- Stiffens the top of a cabinet door, so that a single latch closes the seal along its whole length.
- Datum: the door's upper corner on the hinge side, seen from inside.
- Door: steel sheet, 1.5 thick, 693 wide and 344 high.
- Seal: its inner edge runs up to 8.5 inside the door's edges. Reckon with 100 N per metre of push.
- Hinge nuts: 8 in diameter, 11 from the hinge edge, 18 and 43 down.
- Latch: 652 along, 155 down. An upright stiffener, 30 wide, rises toward this part 620 along and ends 47 down.
- Indoors of the cabinet, dry. 200 a year.

A bare 1.5 mm door would bow away from its seal between latch and hinges, so this part needs bending stiffness and little else. I fold a channel from 1.5 mm DC01, 30 wide and 20 deep, with its flat back spot welded to the door.

Its second moment is about 4,100 mm⁴, nearly 500 times that of a 30 mm strip of the same sheet. Held at its ends and pushed with 100 N per metre over 620 mm, it bends about 0.2 mm, which a soft seal follows.

The length of 620 starts 35.5 from the hinge edge, beyond the hinge nuts, and ends 37.5 short of the other edge, inside the seal. Its middle lies 31.5 below the top edge, so it stays clear of the seal there. It comes within 0.5 mm of the upright, but its bend leaves the door 3 mm inside its edge, so between the two the latch's pull has at least 3.5 mm of bare sheet to cross, and more from weld to weld.

Two bends and no holes make it quick on the press brake. It is powder coated with the door.

The part in build123d (millimetres):

```python
"""Upper door rib. The origin lies in the middle of its back, 345.5 along and 31.5 down from the door's upper corner on the hinge side; x runs along the door's top edge, z into the cabinet."""

from build123d import *

SHELL_T = 1.5
RIB_W = 30
RIB_H = 20
RIB_LS = (420, 620)
BOTTOM = (Align.CENTER, Align.CENTER, Align.MIN)
UP = (0, 0, 1)


def flange(root, outward, up, width, height, t, r, wing=0):
    """A flange bent square from a sheet's edge. root: the middle of the edge, on the outside; wing: its overhang at both ends."""
    with BuildPart(mode=Mode.PRIVATE) as bent:
        side = Plane(root, x_dir=outward, z_dir=Vector(outward).cross(Vector(up)))
        with BuildSketch(side):
            with Locations((0, r + t)):
                Circle(r + t)
                Circle(r, mode=Mode.SUBTRACT)
            Rectangle(r + t, r + t, align=Align.MIN, mode=Mode.INTERSECT)
            with Locations((r, r + t)):
                Rectangle(t, height - r - t, align=Align.MIN)
        extrude(amount=width / 2, both=True)
        if wing:
            with BuildSketch(side):
                with Locations((r, r + 2 * t)):
                    Rectangle(t, height - r - 2 * t, align=Align.MIN)
            extrude(amount=width / 2 + wing, both=True)
    return bent.part


def channel(length, width, height, t, r):
    """A U along x: its back lies on z = 0, its legs point up."""
    with BuildPart(mode=Mode.PRIVATE) as u:
        Box(length, width - 2 * (r + t), t, align=BOTTOM)
        for k in (-1, 1):
            add(flange((0, k * (width / 2 - r - t), 0), (0, k, 0), UP, length, height, t, r))
    return u.part


with BuildPart() as rib:
    add(channel(RIB_LS[1], RIB_W, RIB_H, SHELL_T, SHELL_T))

result = rib.part
```
